Half of the tail of a small crawling toy. It rides on two hinged bars, and the tail pushes against the floor. Take the upper bar's pin as origin, x toward the tail's tip, y up, depths from the middle plane, in mm.
- Upper bar: flank at 4.85, 2 mm pin ending at 6.3; turns 12 degrees in the tail.
- Lower bar: flank at 3.5, 2 mm pin ending at 5.8, at (-0.8, -11); turns 16 degrees.
- Opposite half: pegs 1.8 across and 2.5 long at (7.6, -1.1) and (4.6, -5.8).
- Two spikes on 3.3 D pegs, 3 long, with a flat 0.35 deep on the side away from the droop, seated 8.3 out: a short one at (-9, -7.7) and a long one at (7.6, -6.5). Their tips droop 3.6 and 4 and must clear the floor.
- The tip points 13 to 19 degrees down in use.
- The toy must not rock sideways when the tail carries it.
- Load: 6 N press at the tip.
- Quantity: 30,000 a year.

Sideways steadiness leads here, because at times the toy rests partly on its tail. A round foot, 5 mm across, runs out 13.6 mm from the middle plane at (4.6, -10.8). With the other half it makes a bar 27 mm wide. A plain bar would miss the brief: its 0.6 degree draft would leave it thickest at the middle plane, so its ends would hang 0.14 mm clear and the toy could rock 0.6 degrees to either side. So the underside is cut back from the middle plane out to 9 mm, by 0.3 mm at the middle plane and 0.1 mm at 9 mm, following the foot's curve where it stands out below the box. The inner half of the mould shapes the cut. The same cut is asked of the other half's designer. The bar then stands on two places, 9 mm to either side of the middle plane, with its middle 0.2 mm clear. A flat cut would not do: with the tip 13 to 19 degrees down, its edge would still touch first. Being round, it touches in the same way at every tilt, and it holds the long spike about 2 mm off the floor. For that the spike's socket is turned 65 degrees, so the spike curves mostly toward the tail's tip; curving straight down, it would clear by only about 1 mm.

The rest is a hollow box with 1.2 mm walls, open toward the toy's middle so that both bars can turn. Their pins run in blind 2.2 mm holes and are trapped when the halves meet. Two sockets with crush ribs take the other half's pegs, so no glue is needed.

Foot, bearings and spike sockets all point across the body, so the ABS shell is injection moulded in a plain two-part pull. The foot is cored to about 1.2 mm, or 0.9 mm where the cut is deepest, against sink marks. They may still show on the side: it is 2.1 mm thick under the raised plate round the spikes. The peg bosses are cored on to 5.6 mm from the middle plane; stopping at 3.8 mm would leave them solid behind the side and make the marks worse. Fins and a ribbed gill plate are there for looks.

The part in CadQuery (millimetres):

```python
"""Left tail shell."""

import math
import cadquery as cq

WALL = 1.2
DRAFT = 1
CORE_DRAFT = 0.6  # on journals and in bores
PLAY = 0.2  # on the diameter of a running pin
GRIP, RIB_RELIEF = 0.2, 0.06  # across a press fit, its crush ribs are this much tight and the rest this much free
RIB_ANGLE, RIB_FLANK = 60, 0.4
END_PLAY = 0.15
LEAD_IN = 0.3
PEG_D, PEG_LENGTH, PEG_BOSS_D = 1.8, 2.5, 3.8
NECK_HALF = 4.85
STRUT_HALF = 3.5
POD_PIN_D, NECK_PIN_OUT, STRUT_PIN_OUT, POD_BOSS_D = 2, 6.3, 5.8, 4.2
POD_HALF, CHEEK = 6.8, 8
TAIL_FIN_START = 5
TAIL_SIDE = [(-6, 3.6), (14.5, 3.5), (14.5, 2.4), (11.5, -4.6), (10.4, -8.4), (5, -11.6), (-0.5, -11.6), (-9, -9.9), (-10.6, -7.7), (-9.6, -5.4), (-6, -2.6)]
TAIL_MOUTH = [(-14, -15), (1, -15), (2.3, -10), (2.3, 2.35), (-1.3, 2.35), (-1.3, 6), (-14, 6)]
TAIL_CHEEK = [(-8.8, -9.6), (-0.5, -11.3), (3.5, -11.3), (10, -8.2), (10.9, -4.8), (-8.2, -4.8)]
TAIL_FINS = [(1.5, 8.1, 13.8), (-0.5, 7.9, 13), (-2.5, 7.7, 12.1)]
TAIL_STRUT_PIN = (-0.8, -11)
TAIL_PEGS = [(7.6, -1.1), (4.6, -5.8)]
TAIL_FOOT, TAIL_FOOT_D, TAIL_FOOT_OUT = (4.6, -10.8), 5, 13.6
FOOT_STAND, FOOT_CUT_D = 9, 4.6  # the joined foot stands this far to either side of the middle plane, and is this thick just inside
FOOT_CUT = [(1.8, -14), (7.6, -14), (7.6, -11.8), (1.8, -11.8)]  # below the box and clear of the lower bar's ear
GILL_PLATE = [(-5.4, -4.2), (3.6, -4.2), (3.6, 2.7), (-5.4, 2.7)]
GILL_AT, GILLS, GILL_PITCH, GILL_LENGTH, GILL_TILT = (-1, 1.3), 5, 1.1, 6.5, 10
SPIKE_PEG_D = 3.3
SPIKE_PEG_FLAT = 0.35
SPIKE_SOCKET = 3.2
SEAT_D = 5.4
TAIL_SPIKES = [((-9, -7.7), 8.3, -10), ((7.6, -6.5), 8.3, 65)]


def polar(centre, radius, angle):
    return centre[0] + radius * math.cos(math.radians(angle)), centre[1] + radius * math.sin(math.radians(angle))


def stud(places, d, start, end, taper=CORE_DRAFT):
    """Round bosses or holes, d across at the height start and narrowing toward the height end."""
    height = abs(end - start)
    axis = cq.Vector(0, 0, 1 if end > start else -1)
    studs = []
    for at in places:
        foot = cq.Vector(*at, start)
        if taper:
            studs.append(cq.Solid.makeCone(d / 2, d / 2 - height * math.tan(math.radians(taper)), height, foot, axis))
        else:
            studs.append(cq.Solid.makeCylinder(d / 2, height, foot, axis))
    return cq.Workplane("XY").newObject(studs)


def rib(edge, heading):
    """The section of a narrow crush rib: it yields at about 10 N a millimetre, long before the hub round it would crack."""
    return [edge, *(polar(edge, RIB_FLANK, heading + 180 + side * RIB_ANGLE / 2) for side in (-1, 1))]


def socket(places, d, start, end):
    """Straight holes with a lead-in at their mouths."""
    lead_in = stud(places, d + LEAD_IN, start, start + math.copysign(LEAD_IN + 0.1, end - start), 27)
    return stud(places, d, start, end, 0).union(lead_in)


def ribbed_socket(places, d, start, end, heading=0, flat=0):
    """Twelve-sided holes for pins d across, which bear on three crush ribs. With a flat toward heading, a pin goes in one way round only."""
    depth = abs(end - start)
    mouth = d + RIB_RELIEF
    corners = [polar((0, 0), mouth / 2 / math.cos(math.radians(15)), angle) for angle in range(15, 360, 30)]
    core = cq.Workplane("XY").polyline(corners).close().extrude(depth)
    if flat:
        core = core.cut(cq.Workplane("XY").center(d + RIB_RELIEF / 2 - flat, 0).rect(d, d).extrude(depth))
    for angle, back in ((0, flat), (120, 0), (240, 0)):
        section = rib(polar((0, 0), (d - GRIP) / 2 - back, angle), angle + 180)
        core = core.cut(cq.Workplane("XY").polyline(section).close().extrude(depth))
    core = core.union(stud([(0, 0)], mouth + LEAD_IN, 0, LEAD_IN + 0.1 + flat, 45))
    if end < start:
        core = core.rotate((0, 0, 0), (1, 0, 0), 180)
    core = core.rotate((0, 0, 0), (0, 0, 1), heading)
    return cq.Workplane("XY").newObject([core.translate((*at, start)).val() for at in places])


def peg_sockets(body, places, start, cored_to):
    """Sockets for the pegs that join two halves, cored on past their seats."""
    body = body.cut(ribbed_socket(places, PEG_D, start, start + PEG_LENGTH))
    return body.cut(stud(places, PEG_D - 2 * GRIP, start + PEG_LENGTH, cored_to))


def spike_sockets(body, seats, inside):
    """A blind socket in each seat, in a boss that goes on inward from the height inside."""
    for at, height, roll in seats:
        floor = height - SPIKE_SOCKET
        body = body.union(stud([at], SEAT_D, inside, floor - WALL))
        body = body.cut(ribbed_socket([at], SPIKE_PEG_D, height, floor, roll + 90, SPIKE_PEG_FLAT))
    return body


def outline(points, inset=0):
    """The corners of an anticlockwise polygon with its edges moved inward; edges that shrink to nothing are dropped."""
    edges = list(zip(points, points[1:] + points[:1]))
    while True:
        lines = []
        for a, b in edges:
            length = math.dist(a, b)
            nx, ny = (a[1] - b[1]) / length, (b[0] - a[0]) / length
            lines.append((nx, ny, nx * a[0] + ny * a[1] + inset))
        corners = []
        for (ax, ay, ac), (bx, by, bc) in zip(lines[-1:] + lines[:-1], lines):
            det = ax * by - ay * bx
            corners.append(((ac * by - bc * ay) / det, (ax * bc - bx * ac) / det))
        kept = [
            (a, b)
            for (a, b), p, q in zip(edges, corners, corners[1:] + corners[:1])
            if (b[0] - a[0]) * (q[0] - p[0]) + (b[1] - a[1]) * (q[1] - p[1]) > 0
        ]
        if len(kept) == len(edges):
            return corners
        edges = kept


def slab(points, start, end, taper=DRAFT, inset=0):
    """A polygon drawn up from the height start to the height end, with drafted sides."""
    area = sum(a[0] * b[1] - a[1] * b[0] for a, b in zip(points, points[1:] + points[:1]))
    base = outline(points if area > 0 else points[::-1], inset)
    top = outline(base, (end - start) * math.tan(math.radians(taper)))
    low = [cq.Vector(x, y, start) for x, y in base]
    high = [cq.Vector(x, y, end) for x, y in top]
    sides = [[low[i - 1], low[i], high[i], high[i - 1]] for i in range(len(low))]
    faces = [cq.Face.makeFromWires(cq.Wire.makePolygon(ring, close=True)) for ring in (low, high, *sides)]
    return cq.Workplane(obj=cq.Solid.makeSolid(cq.Shell.makeShell(faces)))


def pod_inside(body, side, mouth, strut_pin, pegs, spikes):
    """Hollows the tail's half, opens it toward the toy's middle, and adds its bosses and sockets."""
    inner = POD_HALF - WALL
    body = body.cut(slab(side, 0, inner, inset=WALL))
    body = body.cut(slab(mouth, 0, inner))
    body = body.union(stud([(0, 0)], POD_BOSS_D, inner + 0.1, NECK_HALF + END_PLAY))
    # The lower bar's pin lies low, in an ear of the side wall, so the tail pitches as it falls and sweeps its foot toward the toy's middle
    for face in (STRUT_HALF + END_PLAY, CHEEK - 0.3):
        body = body.union(stud([strut_pin], POD_BOSS_D, inner, face))
    body = body.union(stud(pegs, PEG_BOSS_D, inner + 0.1, 0))
    body = spike_sockets(body, spikes, inner)
    body = body.cut(socket([(0, 0)], POD_PIN_D + PLAY, NECK_HALF + END_PLAY, NECK_PIN_OUT + END_PLAY))
    return body.cut(socket([strut_pin], POD_PIN_D + PLAY, STRUT_HALF + END_PLAY, STRUT_PIN_OUT + END_PLAY))


def pod_cheek(body, cheek, spikes):
    """The raised plate with the seats of a pod's two spikes."""
    body = body.union(slab(cheek, POD_HALF - 0.1, CHEEK - 0.3, 10))
    for at, height, _ in spikes:
        body = body.union(stud([at], SEAT_D, POD_HALF - WALL, height))
    return body


def fin(start, height, out, reach):
    return slab([(start, height - 0.6), (reach - 0.6, height - 0.6), (reach, height + 0.3), (reach - 1, height + 0.6), (start, height + 0.6)], POD_HALF - 0.1, out, 4)


def tail_half():
    body = slab(TAIL_SIDE, 0, POD_HALF)
    for row in TAIL_FINS:
        body = body.union(fin(TAIL_FIN_START, *row))
    body = body.union(slab(GILL_PLATE, POD_HALF - 0.1, POD_HALF + 0.6, 15))
    gill = cq.Workplane("YZ").circle(0.42).extrude(GILL_LENGTH / 2, both=True).rotate((0, 0, 0), (0, 0, 1), GILL_TILT)
    for k in range(GILLS):
        body = body.union(gill.translate((GILL_AT[0], GILL_AT[1] - GILL_PITCH * k, POD_HALF + 0.55)))
    body = pod_cheek(body, TAIL_CHEEK, TAIL_SPIKES)
    foot = stud([TAIL_FOOT], TAIL_FOOT_D, 0, TAIL_FOOT_OUT).edges(">Z").fillet(0.6)
    body = body.union(foot)
    body = pod_inside(body, TAIL_SIDE, TAIL_MOUTH, TAIL_STRUT_PIN, TAIL_PEGS, TAIL_SPIKES)
    body = body.cut(stud([TAIL_FOOT], TAIL_FOOT_D - 2 * WALL, 0, TAIL_FOOT_OUT - WALL))
    # The underside is cut back toward the middle plane, or the toy would rock there; the cut draws toward the inner half of the mould
    return body.cut(slab(FOOT_CUT, 0, FOOT_STAND).cut(stud([TAIL_FOOT], FOOT_CUT_D, FOOT_STAND, 0)))


result = peg_sockets(tail_half(), TAIL_PEGS, 0, POD_HALF - WALL)
```
